- Mounts a bearing carrier on a bar of a turning frame.
- Datum: the bar's outer face, on the carrier's axis; x along the bar.
- The bar has a 32 mm bore and M4 threads at (±28, ±15).
- The carrier's round body is 32 across and passes through into the bar. Its flange, 45 across, must seat 6 mm above the bar.
- Three M2.5 screws on a 40 mm circle, the first at 90° from x, hold the carrier. They reach 5.5 mm below its flange, and the bar has no holes for them.
- Screw heads 5.7 across lie at (±43.5, ±7).
- During assembly a plug gauge lines up the two bores.
- Loads: about 33 N of cage in any direction and 4.8 N m about the axis.
- 40 a year, in humid air at 37 °C.

The carrier's screws end 5.5 mm below its flange and the bar offers them nothing, so this plate has to supply the threads. At 6 mm thick it takes them whole: 12 turns of M2.5.

It is laser-cut from aluminium 6061 to 78 x 50 mm. That covers the four M4 screws and stays 1.6 mm clear of the heads beyond each end. The bore is then finished to 32 mm on a mill, with a 0.4 mm lead-in for the carrier.

The M4 holes are 4.5 mm, so the plate can shift until the gauge passes both bores; then it is tightened. They lie 31.8 mm from the axis, so 4.8 N m puts only 38 N on each screw. The top edges at both ends have a 2 mm chamfer.

The part in CadQuery (millimetres):

```python
"""Seat plate."""

import cadquery as cq

CLEAR = {2: 2.4, 2.5: 2.9, 3: 3.4, 4: 4.5, 5: 5.5}  # ISO 273 medium
LEAD = 0.4  # lead-in chamfers
CARTRIDGE_D = 32
STACK_PCD, STACK_ANGLE, STACK_M = 40, 90, 2.5  # the carrier's three screws: circle, first angle, thread
SEAT_L = 78
SEAT_W = 50
SEAT_T = 6
SEAT_BOLTS = (56, 30)
SEAT_CHAMFER = 2

chamfers = (
    cq.Workplane("XZ")
    .pushPoints([(SEAT_L / 2, SEAT_T), (-SEAT_L / 2, SEAT_T)])
    .polygon(4, 2 * SEAT_CHAMFER)
    .extrude(SEAT_W, both=True)
)

plate = (
    cq.Workplane("XY")
    .box(SEAT_L, SEAT_W, SEAT_T, centered=(True, True, False))
    .edges("|Z")
    .fillet(1.5)
    .cut(chamfers)
)
plate = (
    plate.faces(">Z")
    .workplane(origin=(0, 0, SEAT_T))
    .hole(CARTRIDGE_D)
    .faces(">Z")
    .edges("%CIRCLE")
    .chamfer(LEAD)
)
plate = (
    plate.faces(">Z")
    .workplane(origin=(0, 0, SEAT_T))
    .polarArray(STACK_PCD / 2, STACK_ANGLE, 360, 3)
    .hole(STACK_M)
    .faces(">Z")
    .workplane(origin=(0, 0, SEAT_T))
    .rarray(*SEAT_BOLTS, 2, 2)
    .hole(CLEAR[4])
)

result = plate
```
